- Lines the pivot eye of a folding propeller blade and is moulded into it.
- Blade root: glass-filled nylon, 28 mm wide and 6 mm thick, with the eye in its middle.
- Runs on a greased steel shoulder of 5 mm. Nylon washers of 10 mm outside diameter lie on both faces.
- The blade swings when it is folded and settles in flight; it does not turn continuously.
- Pull across the eye: 1.8 kN at 6,000 rpm.
- It must never creep out of the nylon along its axis.
- Needed: 1,200 a year.

A 5 mm pin bearing straight on 6 mm of nylon would press with 1,800 / 30 = 60 MPa, too much for plastic that is loaded for hours. The bush is there to spread that pull. At 12 mm outside, the pressure on the nylon falls to about 26 MPa, and 8 mm of root remains on each side of the eye. A larger bush would take away the very section that carries the blade.

Brass runs well on greased steel and cuts quickly, so each bush is turned from bar in one chucking. The bore is reamed to 5.05 mm. The length is 6 mm, flush with the root, and the 10 mm washers run on the brass alone.

A groove 1.5 mm wide, down to 10.5 mm diameter, runs round the waist. The nylon flows into it and locks the bush endways.

CAD program (FreeCAD, mm):

```python
"""Blade bush. The groove round its waist keys it in the nylon."""

import FreeCAD as App
import Part
from FreeCAD import Vector

PIVOT_PLAY = 0.05
ROOT_T = 6
EYE_BUSH, EYE_GROOVE = 12, (10.5, 1.5)  # moulded into the root, it spreads the blade's pull of 1.8 kN at 6000 rpm
SHOULDER = (5, 14)

base = Vector(0, 0, -ROOT_T / 2)
groove_base = Vector(0, 0, -EYE_GROOVE[1] / 2)

p = Part.makeCylinder(EYE_BUSH / 2, ROOT_T, base)
groove = Part.makeCylinder(EYE_BUSH / 2 + 1, EYE_GROOVE[1], groove_base)
groove = groove.cut(Part.makeCylinder(EYE_GROOVE[0] / 2, ROOT_T, base))
p = p.cut(groove)
p = p.cut(Part.makeCylinder((SHOULDER[0] + PIVOT_PLAY) / 2, ROOT_T, base))

result = p
Part.show(result)
```
